- Keeps fingers and filings out of the middle of a small hand-turned gear train on top of a rolling mill. 2,000 a year.
- The train stands on a bar 35 mm wide and 6 mm thick. Heights are from the bar's top, and positions along it from its middle.
- Handle stem at 0, 20 mm across. It is lowered in after the guard is fitted.
- Idlers at ±19, 22 mm across. The heads of their studs reach 12.2 mm up.
- Larger gears at ±56, 56 mm across. Users lift these straight up to level the rolls, with the guard in place.
- The bar's rear edge has two M3 threads at ±10, 3 mm below its top.
- Load: knocks from hands and tools only.
- It is in plain view, and wiped with an oily rag.

A folded U over the bar covers the top, front and rear with two bends and no welding. I use 1.2 mm DC01 sheet, laser cut, folded, tumbled and painted.

The inside is 35.5 mm wide, so it slips over the 35 mm bar with room for paint. The back's underside lies 12.8 mm up and clears the studs' heads by 0.6 mm. The sides are 22 mm high overall and reach 2 mm below the bar, which hides its edges. A 24 mm hole lets the 20 mm stem through. Two 3.4 mm holes in one side take the M3 screws.

The length is a compromise. The large gears come within 28 mm of the middle and must lift out freely, so the guard stops at 24.25 mm each way. The two outer meshes therefore stay open, which I accept on gears that turn slowly under the user's own hand.

The model, in CadQuery:

```python
"""Guard. Lies on its back: z = 0 is its top face, 14 mm above the bar's top, and z runs down.

The leg at -y is the rear one, screwed to the bar, which the names call BRIDGE.
BRIDGE_Z and GUARD_TOP are heights from the bench.
"""

import cadquery as cq

CLEARANCE = {3: 3.4, 4: 4.5, 6: 6.6}  # ISO 273 holes
SHEET = 1.2
BEND_R = 1.2
BRIDGE_W = 35
BRIDGE_T = 6
BRIDGE_Z = 173.5
GUARD_L, GUARD_H, GUARD_TOP, GUARD_HOLE, GUARD_PLAY = 48.5, 22, 193.5, 24, 0.5
GUARD_W = BRIDGE_W + 2 * SHEET + GUARD_PLAY
GUARD_SCREW_X = 10
GUARD_THREAD = 3
GUARD_SCREW_Z = GUARD_TOP - BRIDGE_Z - BRIDGE_T / 2

inside = (
    cq.Workplane("XY", origin=(0, 0, SHEET))
    .box(GUARD_L, GUARD_W - 2 * SHEET, GUARD_H - SHEET, centered=(True, True, False))
    .edges("|X and <Z")
    .fillet(BEND_R)
)

guard = (
    cq.Workplane("XY")
    .box(GUARD_L, GUARD_W, GUARD_H, centered=(True, True, False))
    .edges("|X and <Z")
    .fillet(BEND_R + SHEET)
    .cut(inside)
    .faces("<Z")
    .workplane(origin=(0, 0, 0))
    .hole(GUARD_HOLE)
    .copyWorkplane(cq.Workplane("XZ", origin=(0, -GUARD_W / 2, 0)))
    .pushPoints([(x, GUARD_SCREW_Z) for x in (-GUARD_SCREW_X, GUARD_SCREW_X)])
    .hole(CLEARANCE[GUARD_THREAD], SHEET)
)

result = guard
```
